In an undervoltage release, a 13 mm steel core slides 7 mm inside a steel pole sleeve, and it needs a front bearing and outer stop that keep it central while magnetic flux crosses between the two. Measured back from the sleeve's front face, the sleeve's bore is 15.8 mm up to 2.5 mm and 16.2 mm from 2.9 mm to its end at 16.5 mm; behind it a bobbin pressed forward by an O-ring has a pocket 20.1 mm across with its floor at 17.7 mm, and the core's nose, 11 mm across and 4.5 mm long, leads a shoulder that must stop at 4.2 mm. At each trip a spring falling from 12.5 to 7.1 N throws the 35 g core forward against the stop, next to a coil that may reach 105 °C; plastics must be V-0, and the yearly need is 50,000.

Steel sliding on steel would be drawn to one side by the flux, so plastic fills the gap. Moulded PA6 V0 runs dry on the core and suits 50,000 a year.

The bore is 13.2 mm at the stop and opens to 13.5 mm at the rear, as mould draft. With the steel core drawn in, 6.5 mm of its full diameter is still guided.

The shoulder lands on a 1.3 mm lip, backed by eight radial ribs 0.8 mm high. The lip's 11.4 mm eye clears the nose by 0.2 mm all round, so the bore does the guiding.

A 19 mm flange, 1.2 mm thick, fills the space between sleeve and bobbin. It carries the blow into the sleeve's end, so the press fit doesn't have to. The outside is 15.9 mm at the front and 16.3 mm at the rear, 0.1 mm over each bore. It slides in freely until the last 4.5 mm.

The part in FreeCAD (millimetres):

```python
"""Front guide. The core's front bearing, pressed into the pole sleeve on a seat at each end. Its ribbed lip is the outer stop."""

import math
import FreeCAD as App
import Part
from FreeCAD import Vector

WALL = 1.2
PLAY = 0.1
PLATE_X = 0.8
GUIDE_TIGHT = 0.1
NOSE_D = 11
NOSE_X = 0.5
NOSE_L = 4.5
CORE_D = 13
SLEEVE_BORE = 15.8
SLEEVE_L = 16.5
SLEEVE_REAR = 16.2
SLEEVE_END = PLATE_X + SLEEVE_L
GUIDE_X, RECESS_D, RECESS_FLOOR, RECESS_L = PLATE_X, 15.5, 14.5, 2.9
MOUTH_L, MOUTH_R, RIB_W, RIB_H = 0.7, 2.5, 1.5, 0.8
RIBS, RIB_DRAFT = 8, 5
GUIDE_FLANGE, GUIDE_SEAT, BORE = 19, 0.8, CORE_D + 0.25


def turned(points):
    """A profile of (x, diameter), its last point (x, diameter, corner radius), revolved about X."""
    *corners, last = [Vector(p[0], p[1] / 2, 0) for p in points]
    radius = points[-1][2]
    back = (corners[-1] - last).normalize()
    ahead = (corners[0] - last).normalize()
    half = back.getAngle(ahead) / 2
    start = last + back * (radius / math.tan(half))
    end = last + ahead * (radius / math.tan(half))
    middle = last + (back + ahead).normalize() * (radius / math.sin(half) - radius)
    outline = Part.makePolygon([end] + corners + [start])
    arc = Part.Arc(start, middle, end).toShape()
    profile = Part.Face(Part.Wire(outline.Edges + [arc]))
    return profile.revolve(Vector(0, 0, 0), Vector(1, 0, 0), 360)


def rib_outline(x, inset):
    """The outline of the rib along Y, at x, drawn in by inset on every side."""
    inner = eye / 2 + inset
    outer = RECESS_FLOOR / 2 + PLAY - inset
    w = RIB_W / 2 - inset
    y = math.sqrt(inner**2 - w**2)
    arc = Part.Arc(Vector(x, y, -w), Vector(x, inner, 0), Vector(x, y, w)).toShape()
    sides = Part.makePolygon([Vector(x, y, w), Vector(x, outer, w), Vector(x, outer, -w), Vector(x, y, -w)])
    return Part.Wire([arc] + sides.Edges)


lip, flange, eye = NOSE_X + NOSE_L - GUIDE_X, SLEEVE_END - GUIDE_X, NOSE_D + 0.4
front, rear = SLEEVE_BORE + GUIDE_TIGHT, SLEEVE_REAR + GUIDE_TIGHT
guide = turned([(0, RECESS_D), (0, front), (GUIDE_SEAT, front), (flange - GUIDE_SEAT, rear), (flange, rear), (flange, GUIDE_FLANGE),
                (flange + WALL, GUIDE_FLANGE), (flange + WALL, BORE + 0.25), (lip, BORE - 0.05), (lip, eye),
                (RECESS_L, eye), (RECESS_L, RECESS_FLOOR), (MOUTH_L, RECESS_FLOOR + PLAY, MOUTH_R)])

rib = Part.makeLoft([rib_outline(RECESS_L, 0),
                     rib_outline(RECESS_L - RIB_H, RIB_H * math.tan(math.radians(RIB_DRAFT)))], True, True)
ribs = [rib.rotated(Vector(0, 0, 0), Vector(1, 0, 0), i * 360 / RIBS) for i in range(RIBS)]

result = guide.fuse(ribs).removeSplitter()
Part.show(result)
```
